- Shields a laser scanner on the sloping front panel of a floor scrubber from drips, lamps overhead and wiping cloths.
- Datum: the scanner's axis, square to the panel's face. The panel leans back by 32°.
- The scanner's head is 50 mm across and stands 36 mm proud. It looks parallel to the panel, down the slope, and needs at least 115° of free view between 8 and 29 mm above the face.
- Four M4 screws hold the scanner, 24 mm from the axis both ways. The upper two have heads 4 mm high, 7 mm across. The lower two can also hold this part.
- Room: the panel ends 37 mm up the slope; a camera begins 42 mm down it.
- Indoor use, detergent.
- 400 a year, for several years.

A thin shell with walls on three sides and a roof would need several bends and welds in sheet. At 400 a year a small injection mould pays, and ABS stands wiping with detergent.

The shell is 82 mm wide and 49 mm high, with 2.5 mm walls and 3° of draft. The roof clears the scanner's head by about 10 mm, and ends 14 mm below the axis. As the panel leans back, the front of the head would stand 1 to 3 mm ahead of a roof that was 3 mm lower and ended 6 mm below the axis, and drips off its edge would land on the scanner. Here the edge lies at least 3 mm ahead of the head, so that a drop, some 5 mm across, falls clear. The upper wall ends 33 mm up the slope, inside the panel's edge.

The lower side is open. The side walls begin 18 mm below the axis and slant back toward the roof, which leaves 130° of view at the narrowest. The open side also lets one half of the mould shape the front while the core fills the hollow.

Two flat lugs at the mouth take the lower screws; the upper screw heads are covered. Alone, each lug would meet its side wall over a neck only about 1.5 mm wide and 2.5 mm high. At 40 MPa two such necks bear 2 × 40 × 1.5 × 2.5² / 6 = 125 N mm, so a push of less than 3 N at the roof, 49 mm up, would snap them, and the shell would not stand wiping.

So each side wall runs on down the slope as a kerb, 7 mm high, which stays under the scanner's view. It is joined to the lug along the outer edge, and turns in along the lower edge, 31 mm below the axis, where it stiffens the lug and clears the screw's head by 1 mm. Between the two kerbs, 35 mm stay open for water to run out. A kerb has draft on both faces, so that the front half of the mould comes off it: it is 2.5 mm thick at its foot, and 2.1 mm on average. The two bear 2 × 40 × 2.1 × 7² / 6 = 1,370 N mm, a push of 28 N at the roof; wiping takes some 10 to 20 N. The weak spot is where the kerbs leave the side walls. A knock would break the shell there first, and still has to be tested before the mould is hardened.

CAD program (FreeCAD, mm):

```python
"""Lidar hood."""

import FreeCAD as App
import Part
from FreeCAD import Vector
from math import hypot, radians, tan

CLEARANCE = {3: 3.4, 4: 4.5, 5: 5.5, 6: 6.6, 8: 9, 10: 11, 12: 13}
SIDES = (1, -1)


def outline(corners, inset=0, z=0):
    """A wire at height z from convex, counterclockwise corners (u, v) or (u, v, radius), drawn in by inset."""
    spots = [Vector(c[0], c[1], z) for c in corners]
    runs = []
    for k, (corner, at) in enumerate(zip(corners, spots)):
        a = (at - spots[k - 1]).normalize()
        b = (spots[(k + 1) % len(spots)] - at).normalize()
        half = tan(a.getAngle(b) / 2)
        radius = corner[2] if len(corner) > 2 else 0
        at = at + Vector(-a.y - b.y, a.x + b.x, 0) * (inset / (1 + a.dot(b)))
        radius = max(radius - inset, 0) if radius else 0
        crown = at + (b - a).normalize() * (radius * (hypot(1, half) - 1)) if radius else None
        runs.append((at - a * (radius * half), crown, at + b * (radius * half)))
    edges = []
    for (start, crown, end), (following, _, _) in zip(runs, runs[1:] + runs[:1]):
        if crown is not None:
            edges.append(Part.Arc(start, crown, end).toShape())
        if (following - end).Length > 1e-6:
            edges.append(Part.LineSegment(end, following).toShape())
    return Part.Wire(edges)


def prism(points, along):
    """A polygon drawn out along a vector."""
    return Part.Face(Part.makePolygon(points + points[:1])).extrude(along)


LIDAR_HOLES = [(u * 24, v * 24) for u in SIDES for v in SIDES]
HOOD_T, HOOD_HIGH, KERB_HIGH = 2.5, 49, 7  # the scanner looks out from 8 above the face


def tapered(corners, low, high, draft):
    """An outline drawn up with draft."""
    return Part.makeLoft([outline(corners, (z - low) * tan(radians(draft)), z) for z in (low, high)], True, True)


def hood_body(inset):
    return tapered([(inset - 41, -50, 8), (41 - inset, -50, 8), (41 - inset, 33 - inset, 7 - inset), (inset - 41, 33 - inset, 7 - inset)], 0, HOOD_HIGH - inset, 3)


def hood_mouth():
    return prism([Vector(-50, y, z) for y, z in ((-60, 0), (-18, 0), (-14, HOOD_HIGH), (-60, HOOD_HIGH))], Vector(100, 0, 0))


def hood_kerbs():
    """Both kerbs, each running from inside its side wall round the lug."""
    kerbs = tapered([(-41, -31, 6), (41, -31, 6), (41, 0, 6), (-41, 0, 6)], 0, KERB_HIGH, 3)
    kerbs = kerbs.cut(tapered([(-38.5, -28.5, 3.5), (38.5, -28.5, 3.5), (38.5, 2, 3.5), (-38.5, 2, 3.5)], 0, KERB_HIGH, -3))
    end = 17.5 + KERB_HIGH * tan(radians(3))
    gap = prism([Vector(x, -40, z) for x, z in ((-17.5, 0), (17.5, 0), (end, KERB_HIGH), (-end, KERB_HIGH))], Vector(0, 50, 0))
    kerbs = kerbs.cut(gap)
    return kerbs.cut(Part.makeBox(100, 30, KERB_HIGH + 2, Vector(-50, -14, -1))).Solids


hood = hood_body(0)
hood = hood.makeFillet(4, [e for e in hood.Edges if e.CenterOfMass.z > HOOD_HIGH - 0.01])
hood = hood.cut(hood_body(HOOD_T))
hood = hood.cut(hood_mouth())

# the kerb carries the side wall on round the lug; it narrows upward on both faces, to leave the mould
lug = Part.Face(outline([(18.5, -30), (40, -30, 5), (40, -17.5), (21, -17.5, 1), (18.5, -20.5, 1)])).extrude(Vector(0, 0, HOOD_T))
lugs = [lug, lug.mirror(Vector(0, 0, 0), Vector(1, 0, 0))]
hood = hood.multiFuse(hood_kerbs() + lugs).removeSplitter()

for u, v in LIDAR_HOLES:
    if v < 0:
        hood = hood.cut(Part.makeCylinder(CLEARANCE[4] / 2, HOOD_T + 2, Vector(u, v, -1)))

result = hood
Part.show(result)
```
